A crawler side frame has 10 mm steel walls, 200 mm apart inside. This part reinforces one wall from within and carries the fittings there. Positions are x from the middle roller (rear positive) and z from the ground.

- Wall: x -1232 to 892, z 132 to 393. At x 10 its top edge is notched down to z 361; the beam's moment there is 13.7 kN m.
- The front is a fork, open ahead of x -872, with 20 kN of side load at x -1128. Above, the opening is a slot 108 wide; the beam's 10 mm top and a 15 mm nose plate on it run along both its sides and stiffen the cheeks' upper edges.
- Rails, 16 high: centre z 337, x -1210 to -790; centre z 239, x -1195 to -325.
- Roller supports: z 190 to 222, 104 wide, at x 0, ±245, ±565, ±810. M20 bolts pass below them at z 160.
- Mud slots in the wall, up to z 172 between x -1130 and -946, stay open.
- Three plug weld windows in the wall, within x -1047 to -875 and z 219 to 368, must be covered.
- Roller assemblies are 185 wide. The idler's slide blocks, which run between the rails, are 186 over their outer faces.
- 600 a year.

The fork bends its cheeks sideways, so thickness matters most there. A 6 mm S355 plate welded to the 10 mm wall makes 16 mm, with (16/10)² = 2.6 times the bending modulus of the wall alone over the height that it covers. Over the wall's full height the two by themselves gain about 2.5 times at the fork's root, and 1.9 times ahead of x -930, where the wall's lowest 68 mm stay single.

Wall and plate don't hold the side load alone. The idler pushes on one cheek at a time: 20 kN x 256 mm = 5.1 kN m at the root, on 10.7 cm³, is 480 MPa, past the 355 MPa of S355. The cheek needs the beam's top and the nose plate along its upper edge. With them it has about 19 cm³ where the slot reaches its full width, 202 mm from the load: 4.0 kN m gives 210 MPa, and about 300 MPa with the twist, as the load sits some 120 mm below that edge. In that bending the plate lies on the neutral axis and adds almost nothing. It works against the twist: 16 mm has (16/10)³ = 4.1 times the wall's torsional stiffness over the height that it covers.

Two such plates leave 188 mm, enough for the 185 mm rollers. The 186 mm slide blocks have 1 mm a side as drawn, but the welded width varies by ±2 mm, and at 186 mm they jam. So the fork must pass a 187 mm gauge after welding, and be straightened where it doesn't.

It is one laser-cut profile, so no joint falls in the loaded length. At the front it reaches z 378, behind both rails and the plug weld windows. Its lower edge there stays at z 200, 28 mm above the mud slots. At the fork's root it drops to the wall's own edge at z 132 and runs back to x 874, adding steel to the lower chord under the notch.

The top steps down with what it carries: z 256 along the lower rail, then 232, which leaves 10 mm above the roller supports for their welds. Seven closed 22 mm holes pass the M20 bolts.

The part in CadQuery (millimetres):

```python
"""Cheek liner, drawn flat: x runs from the middle roller to the rear, y is the height above the ground (the brief's z), and z is the thickness, about the middle plane."""

import cadquery as cq

TRACK_H = 100
ROLLER_D, ROLLER_XS = 120, (-810, -565, -245, 0, 245, 565, 810)
ROLLER_Z = TRACK_H + ROLLER_D / 2
BEAM_LOW = 132
ROLLER_HOLE = 22                       # ISO 273 for M20, closed, in wall and liner
LINER_T = 6
LINER_OUTLINE = [(-1172, 200), (-930, 200), (-880, BEAM_LOW), (874, BEAM_LOW), (874, 232), (-290, 232), (-315, 256), (-640, 256), (-762, 378), (-1202, 378), (-1218, 362), (-1218, 250)]


liner = (
    cq.Workplane("XY")
    .polyline(LINER_OUTLINE)
    .close()
    .pushPoints([(x, ROLLER_Z) for x in ROLLER_XS])
    .circle(ROLLER_HOLE / 2)
    .extrude(LINER_T / 2, both=True)
)

result = liner
```
